A lockable hood of about 2 kg with its flap turns on two side arms, and this is the right one, needed 400 times a year. From the pivot's axis, and from the shoulder of the 7.92 mm pivot bush that the arm lies against, the hood's underside is 30 mm above, with 4.5 mm holes 24 and 128 mm behind the pivot and 14 mm inboard of the shoulder; disc springs 16 mm across clamp the arm there with 370 N, as a friction hinge. When shut, the arm must rest on a cover 22 mm below the pivot, and press a safety switch's lever down to 41.6 mm below it, between 104 and 109 mm behind, through a slot in that cover from 100 to 122 mm behind. The shut flap's edge must rest on the arm too, level with the hood's underside, between 7 mm ahead of the pivot and 10 mm behind it.

Three jobs lie in one upright plane: pivot, rest and switch. So I cut them all into one 2 mm DC01 blank and fold a single flange inward for the hood.

The pivot hole is reamed to 8 mm and runs on the 7.92 mm bush. Around it the sheet stays whole out to 11 mm, which gives the 16 mm disc springs a full seat. The flange is 26 mm wide and tapped M4 at both hood holes, so the hood's screws go in from above without loose nuts. It starts 7 mm ahead of the pivot, so that the shut flap rests on it too.

The lower edge runs 4 mm below the pivot. From it a striker 10 mm wide reaches down to the switch lever, with room in the cover's slot for its swing. At the rear a foot 14 mm long lands on the cover and fixes the shut height, so the switch never carries the hood. Zinc plating suits the rubbing pivot better than paint.

The part in build123d (millimetres):

```python
"""Right hood arm, drawn where it sits in the machine.

x runs across from the machine's middle, y from its front to the rear, z up from the desk.
The pivot's axis lies at y = 162 and z = 240, the bush's shoulder at x = 143.
"""

from build123d import *

PLATE = 2
HOOD_T = 2
M4 = 4
BAY = 140  # from the middle to each side plate
SHOULDER = 218
TOP = 272
WALL = BAY + PLATE  # the side plates' outer faces
PIVOT, PIVOT_D = (162, 240), 8
PIVOT_FLANGE = (18, 1)
HOOD_SCREW_X, HOOD_SCREW_Y = 129, (186, 290)
ARM_X, ARM_EDGE = WALL + PIVOT_FLANGE[1], 236  # hood arms: inner face and lower edge
SWITCH_AT = (264, 190)
LEVER_AT = (-8.6, 7.6)
LEVER_RISE = 0.8
STRIKER_Y = (266, 276)
DOWN = (0, 0, -1)
CORNER = (Align.MIN, Align.MIN)


def span(u0, u1, v0, v1, radius=0):
    """A rectangle between these limits."""
    with BuildSketch() as face:
        with Locations(((u0 + u1) / 2, (v0 + v1) / 2)):
            Rectangle(abs(u1 - u0), abs(v1 - v0))
        if radius:
            fillet(face.vertices(), radius)
    return face.sketch


def outline(*corners):
    """A polygon through (u, v) or (u, v, radius)."""
    points = [c[:2] for c in corners]
    turning = sum(a[0] * b[1] - a[1] * b[0] for a, b in zip(points, points[1:] + points[:1]))
    with BuildSketch() as face:
        Polygon(*(points if turning > 0 else points[::-1]), align=None)
        for u, v, radius in (c for c in corners if len(c) > 2):
            fillet(face.vertices().sort_by_distance((u, v, 0))[0], radius)
    return face.sketch


def flange(start, end, back, up, height, t, corner=0):
    """A leg folded square to a sheet. Their outer faces meet from start to end; the sheet lies toward back, from 2 t on. Height 0 gives the bend alone."""
    run = Vector(end) - Vector(start)
    with BuildPart() as leg:
        with BuildSketch(Plane(start, x_dir=back, z_dir=Vector(back).cross(Vector(up)))):
            with Locations((2 * t, 2 * t)):
                Circle(2 * t)
                Circle(t, mode=Mode.SUBTRACT)
            Rectangle(2 * t, 2 * t, align=CORNER, mode=Mode.INTERSECT)
            if height:
                add(span(0, t, 2 * t, height))
        extrude(amount=run.length, dir=run.normalized())
        if corner:
            fillet(leg.edges().filter_by(Axis((0, 0, 0), back)).group_by(Axis((0, 0, 0), up))[-1], corner)
    return leg.part


side = 1

x, top, front, rear = side * (ARM_X + PLATE), TOP - HOOD_T, PIVOT[0] - 11, HOOD_SCREW_Y[1] + 10
(y0, y1), tip = STRIKER_Y, SWITCH_AT[1] + LEVER_AT[1] + LEVER_RISE
striker = [(y0, ARM_EDGE, 3), (y0, tip, 2), (y1, tip, 2), (y1, ARM_EDGE, 3)] if side > 0 else []
with BuildPart() as arm:
    with BuildSketch(Plane.YZ.offset(x)):
        add(outline(
            (front, top - 2 * PLATE), (front, PIVOT[1] - 11, 9), (PIVOT[0] + 12, PIVOT[1] - 11, 5), (PIVOT[0] + 22, ARM_EDGE, 5),
            *striker, (rear - 16, ARM_EDGE, 3), (rear - 14, SHOULDER, 2), (rear, SHOULDER, 2), (rear, top - 2 * PLATE),
        ))
        with Locations(PIVOT):
            Circle(PIVOT_D / 2, mode=Mode.SUBTRACT)
    extrude(amount=-side * PLATE)
    add(flange((x, front + 4, top), (x, rear, top), DOWN, (-side, 0, 0), 26, PLATE, corner=3))
    with Locations(*[(side * HOOD_SCREW_X, y, top) for y in HOOD_SCREW_Y]):
        Hole(M4 / 2, PLATE)

result = arm.part
```
